- Keeps a ball bearing's outer ring in its housing against 100 N of thrust.
- Datum: the housing's flat face round the bearing, rearward positive.
- Bearing: 37 mm outside; the outer ring's flat side runs in to 33.9 and stands 0.1 proud of the housing.
- Housing: four M2.5 threads, 5.8 deep, on a 45 mm circle at 45 degrees and every 90, in a 74 mm recess.
- A circlip on the shaft turns in the same plane, 32.5 across its lugs.
- The rotor begins about 18 mm behind the datum.
- Dry side of the seal, indoors. 500 a year.

A flat ring does this, so I cut it by laser from 2 mm stainless 304 and tumble the edges. It needs no machining and no coating.

The bore sits between two neighbours. At 34.5 mm it clears the circlip's lugs by 1 mm and still covers 1.25 mm of the bearing's outer ring, outside the shields. The ring bears on the 0.1 that stands proud, so the screws clamp the bearing and not just the housing.

The outside is 53 mm, which leaves 2.5 beyond the four 2.9 holes. M2.5 x 6 screws pass the 2 mm sheet and take 4 mm of thread. The thrust is only 25 N a screw.

The model, in build123d:

```python
"""Bearing retainer. z runs forward, toward the output of the joint that it sits in, so against the brief's direction:
z = 0 is the rear face, under the screws' heads, and the face at z = 2 lies on the bearing, 0.1 behind the datum."""

from build123d import *

M25_CLEAR = 2.9


def spaced(count, first=0.0, group=(0,)):
    """Angles of count evenly spaced groups, anticlockwise as seen from the output."""
    return [first + k * 360 / count + a for k in range(count) for a in group]


RETAINER_PCD, RETAINER_AT = 45, spaced(4, 45)
RETAINER_D, RETAINER_BORE, RETAINER_T = 53, 34.5, 2


def on_front(pcd, angles, z):
    """Places on a circle, on a face that looks toward the output."""
    return Locations(*[Rot(0, 0, a) * Pos(pcd / 2, 0, z) for a in angles])


with BuildPart() as retainer:
    with BuildSketch():
        Circle(RETAINER_D / 2)
        Circle(RETAINER_BORE / 2, mode=Mode.SUBTRACT)
        with on_front(RETAINER_PCD, RETAINER_AT, 0):
            Circle(M25_CLEAR / 2, mode=Mode.SUBTRACT)
    extrude(amount=RETAINER_T)

result = retainer.part
```
